At the foot of an electric strut, this housing encloses a belt drive and passes the strut's force to its joint. Datum: the strut's axis at the housing's flat underside, with y outboard and x across. A joint fork with a foot of 58 × 29 mm bolts on below, with six M3 screws at x ±23, y −9, 0 and 9, and two 3 mm dowels at x ±10. A 9 mm lid closes the top at 21 mm. Two pulleys, up to 32 mm across, start 5 mm up at y 0 and y 54; the outer one shifts 1.5 mm either way to tension the belt. A 5 mm cable in a 6.4 mm sleeve leaves sideways at y 30, on the left or right depending on the strut, after bending down through the lid on a 16 mm radius. A plastic cover with a 2.5 mm wall stands on the housing's rim around the lid, flush with the housing's sides, and presses on the sleeve from above. The force is 2,650 N either way. Yearly: 240.

Push and pull go from the lid through the walls to the fork, so the belt room must not cut that path. It is a slot 34 mm wide, 1 mm clear of the pulleys, and the fork's threads lie outside it. They can be 9.5 mm deep in solid metal while the floor is only 4 mm. The dowels press through that floor.

Six M4 screws from below hold the lid. They too stand outside the room and clear of the fork's foot, so the case opens with the fork in place. With 3 mm of metal around their heads, the case becomes 72 mm wide, and its nose is rounded about the outer pulley. Two dowels locate the lid.

Both sides get the cable notch, so one piece suits left and right struts. Each notch curves up to the lid and leaves 2 mm of wall to the belt room. It is 6 mm wide, which squeezes the sleeve. The case is milled from 6061-T6 block and anodised.

The part in build123d (millimetres):

```python
"""Transfer case. z runs up from the joint's pin, 18 mm below the case's underside."""

import math
from build123d import *

PITCH = {2.5: 0.45, 3: 0.5, 4: 0.7, 5: 0.8, 6: 1}  # metric coarse
CLEAR = {2.5: 2.9, 3: 3.4, 4: 4.5, 5: 5.5, 8: 9}  # ISO 273 medium
SUNK_D = 7.5
SUNK = 4.5
DOWEL_D = 3
DOWEL_DEPTH = 7
DOWEL_PRESS = 0.02
FOOT_THREAD = 9.5
FOOT_SCREWS = (46, 9)
FOOT_DOWELS = 20
CASE_Z, CASE_H, CASE_HALF, CASE_INBOARD, CASE_NOSE, CASE_CORNER = 18, 21, 36, 33, 54, 14
LID_Z = CASE_Z + CASE_H
BELT_CENTRES, BELT_ROOM, BELT_FLOOR = CASE_NOSE, 34, 22
NOTCH_Y = 30
NOTCH_W = 6
NOTCH_Z = LID_Z - NOTCH_W / 2
SLEEVE_BEND = 16
SLEEVE_ANGLE = 54
CASE_SCREWS = ((-29, 19), (29, 19), (-29, 55), (29, 55), (0, -26), (0, 83))
CASE_DOWELS = ((26, -14), (-16, 77))
COVER_WALL = 2.5
SLEEVE_BEND_X = CASE_HALF - COVER_WALL - 0.5
HANG = (Align.CENTER, Align.CENTER, Align.MAX)
FLIP = Rot(180, 0, 0)


def polar(r, angle):
    return r * math.cos(math.radians(angle)), r * math.sin(math.radians(angle))


def around(d, count, start=0):
    return [polar(d / 2, start + 360 * k / count) for k in range(count)]


def drilled(d, depth):
    """A hole down from each current location."""
    Cylinder(d / 2, depth, align=HANG, mode=Mode.SUBTRACT)


def tapped(d, depth):
    """A blind thread, with the tap drill two pitches deeper."""
    drilled(d, depth)
    drilled(d - PITCH[d], depth + 2 * PITCH[d])


def counterbored(d, bore, depth, through):
    drilled(bore, depth)
    drilled(CLEAR[d], through)


def from_above(points, z):
    return [Pos(x, y, z) for x, y in points]


def from_below(points, z):
    return [Pos(x, y, z) * FLIP for x, y in points]


FOOT_HOLES = [(i * FOOT_SCREWS[0] / 2, j * FOOT_SCREWS[1]) for i in (-1, 1) for j in (-1, 0, 1)]
FOOT_PINS = around(FOOT_DOWELS, 2)


def strut_outline(inset=0.0, nose=CASE_NOSE):
    """The outline that case, lid and cover share: two corners inboard, a round nose outboard."""
    x, r, y = CASE_HALF - inset, CASE_CORNER - inset, CASE_CORNER - CASE_INBOARD
    with BuildSketch() as plan:
        with BuildLine():
            Line((x, y), (x, nose))
            ThreePointArc((x, nose), (0, nose + x), (-x, nose))
            Line((-x, nose), (-x, y))
            RadiusArc((-x, y), (r - x, y - r), -r)
            Line((r - x, y - r), (x - r, y - r))
            RadiusArc((x - r, y - r), (x, y), -r)
        make_face()
    return plan.sketch


def belt_room():
    with BuildSketch() as plan:
        with Locations((0, BELT_CENTRES / 2 + 1)):
            SlotCenterToCenter(BELT_CENTRES + 2, BELT_ROOM, rotation=90)
    return plan.sketch


NOTCH_CENTRE = (SLEEVE_BEND_X, NOTCH_Z + SLEEVE_BEND)
NOTCH_END = tuple(c + v for c, v in zip(NOTCH_CENTRE, polar(SLEEVE_BEND, -90 - SLEEVE_ANGLE)))
NOTCH_SIDES = [Pos(0, NOTCH_Y) * Rot(0, 0, turn) for turn in (0, 180)]


def case_notch():
    with BuildPart() as cut:
        with BuildLine(Plane.XZ) as way:
            straight = Line((CASE_HALF + 1, NOTCH_Z), (SLEEVE_BEND_X, NOTCH_Z))
            TangentArc(straight @ 1, NOTCH_END, tangent=(-1, 0))
        with BuildSketch(Plane.YZ.offset(CASE_HALF + 1)):
            with Locations((0, LID_Z)):
                SlotOverall(2 * NOTCH_W, NOTCH_W, rotation=90)
        sweep(path=way.line)
    return cut.part


with BuildPart() as case:
    extrude(Pos(0, 0, CASE_Z) * strut_outline(), CASE_H)
    extrude(Pos(0, 0, BELT_FLOOR) * belt_room(), CASE_H, mode=Mode.SUBTRACT)
    with Locations(*NOTCH_SIDES):
        add(case_notch(), mode=Mode.SUBTRACT)
    with Locations(*from_below(CASE_SCREWS, CASE_Z)):
        counterbored(4, SUNK_D, SUNK, CASE_H)
    with Locations(*from_below(FOOT_HOLES, CASE_Z)):
        tapped(3, FOOT_THREAD)
    with Locations(*from_below(FOOT_PINS, CASE_Z), *from_above(CASE_DOWELS, LID_Z)):
        drilled(DOWEL_D - DOWEL_PRESS, DOWEL_DEPTH)

result = case.part
```
